Eleven of a clarinet's keys end in a holder for a small soft pad that closes a hole in the body. The datum is the flat rim of the hole, with the pad shut on it.

- The pad is a stock one, 9 mm across. It is floated in with shellac, so it can be tilted level when warm.
- The pad's felt must be free to meet the rim, so the holder stays at least 0.5 mm above it.
- The narrowest groove round a hole is 11 mm across, and the holder must fit inside it.
- A cast brass arm carries it from the back, reaching to the centre.
- It must be light, because a weak spring moves it, and it takes up to 5 N from the finger.
- 44,000 a year.

A thin, light, round shell in this number is press work. I draw it from 0.4 mm nickel silver sheet, which brazes well to brass, and silver-plate it with its key.

It is 10 mm across outside and 9.2 mm inside. The 9 mm pad drops in with room to be levelled, and the cup clears the 11 mm groove by 0.5 mm all round. The rim stops 0.7 mm above the hole's rim, so felt touches first.

The back is a shallow cone of 11 degrees, which is stiffer than a flat disc of the same sheet and gives shellac a pocket behind the pad. The corner has an inside radius of 0.8 mm, twice the sheet's thickness, so it forms without cracking. The whole cup is about 3 mm high, shallow enough for a single draw.

The part in FreeCAD (millimetres):

```python
"""Small cup."""

import FreeCAD as App
import Part
from FreeCAD import Vector
from math import cos, radians, sin, tan

SMALL = 10
CUP_WALL, CUP_BEND, CUP_CONE = 0.4, 0.8, 11
PAD_PROUD = 0.7
PAD_SIDE = 1.7


def cup_top(d, r):
    """Height of a cup's cone over the pad's face, at radius r."""
    cone, bend = radians(CUP_CONE), CUP_BEND + CUP_WALL
    return PAD_SIDE + bend / cos(cone) + (d / 2 - bend - r) * tan(cone)


def cup_body(d, inset, rim):
    cone, bend = radians(CUP_CONE), CUP_BEND + CUP_WALL - inset
    half = radians(90 - CUP_CONE) / 2
    foot = Vector(0, 0, rim)
    edge = Vector(d / 2 - inset, 0, rim)
    side = Vector(d / 2 - inset, 0, PAD_SIDE)
    middle = Vector(d / 2 - inset - bend * (1 - cos(half)), 0, PAD_SIDE + bend * sin(half))
    corner = Vector(d / 2 - inset - bend * (1 - sin(cone)), 0, PAD_SIDE + bend * cos(cone))
    top = Vector(0, 0, cup_top(d, 0) - inset / cos(cone))
    profile = Part.Wire([
        Part.LineSegment(foot, edge).toShape(),
        Part.LineSegment(edge, side).toShape(),
        Part.Arc(side, middle, corner).toShape(),
        Part.LineSegment(corner, top).toShape(),
        Part.LineSegment(top, foot).toShape(),
    ])
    return Part.Face(profile).revolve(Vector(0, 0, 0), Vector(0, 0, 1), 360)


d = SMALL

result = cup_body(d, 0, PAD_PROUD).cut(cup_body(d, CUP_WALL, PAD_PROUD))
Part.show(result)
```
